Design the head of a gantry robot's column, where a 300 mm square tube with a 6 mm wall meets the seat of the beam that it carries. Measured from the column's centre, with y along the beam, the seat has M20 bolts at x ±215 and y ±115, 16 mm dowels at x ±215 and y 60, and M16 levelling screws that press down at x ±215 and y ±168; at half of the columns a bundle of seven cables passes through the seat's 110 mm opening, and stiffening ribs under the head reach 110 mm out from the column in x and 62 mm in y. It bears 14 kN down and a rocking moment of 20 kN m along the beam when a carriage hits its stop, and 48 are made a year.

The seat's bolts stand 65 mm outside the column's faces, so the head has to be a plate wider than the tube. I cut it by laser from S355 and weld it on. Welding pulls it out of flat, so it is faced afterwards to 18 mm and then drilled.

The outline is 530 x 430 mm. It covers the ribs on all sides and gives the levelling screws a bare, flat landing at y ±168.

Rocking puts 20 / 0.23 = 87 kN on two bolts, about 44 kN each. The ribs beneath stiffen the overhang for that. Bolt holes are 22 mm, so the beam can be shifted while the frame is squared. The two 16 mm dowel holes are reamed with the seat only after that, and then fix the place. The 110 mm hole matches the seat's, so the cables pass straight up.

The model, in FreeCAD:

```python
"""Column cap."""

import FreeCAD as App
import Part
from FreeCAD import Vector


def grid(pitch_x, pitch_y, count_x=2, count_y=2, centre=(0, 0)):
    return [(centre[0] + (i - (count_x - 1) / 2) * pitch_x, centre[1] + (j - (count_y - 1) / 2) * pitch_y) for i in range(count_x) for j in range(count_y)]


CLEAR = {5: 5.5, 6: 6.6, 8: 9, 10: 11, 12: 13.5, 16: 17.5, 20: 22, 24: 26}
HEAD_PLATE = (530, 430, 18)  # column cap and beam seat
HEAD_ROWS = 430
HEAD_BOLTS = grid(HEAD_ROWS, 230)
HEAD_DOWELS = grid(HEAD_ROWS, 0, 2, 1, (0, 60))
RISER_HOLE = 110  # for the cables, through beam, seat and cap
FRAME_DOWEL = 16


def blank(plate, corner=5):
    """A plate with rounded corners; plates lie about their middle plane."""
    x, y, t = plate
    box = Part.makeBox(x, y, t, Vector(-x / 2, -y / 2, -t / 2))
    uprights = [e for e in box.Edges if abs(e.CenterOfMass.z) < 0.01]
    return box.makeFillet(corner, uprights)


def holes(d, points):
    t = HEAD_PLATE[2]
    return [Part.makeCylinder(d / 2, t + 2, Vector(x, y, -t / 2 - 1)) for x, y in points]


part = blank(HEAD_PLATE)
part = part.cut(holes(RISER_HOLE, [(0, 0)]) + holes(CLEAR[20], HEAD_BOLTS) + holes(FRAME_DOWEL, HEAD_DOWELS))

result = part
Part.show(result)
```
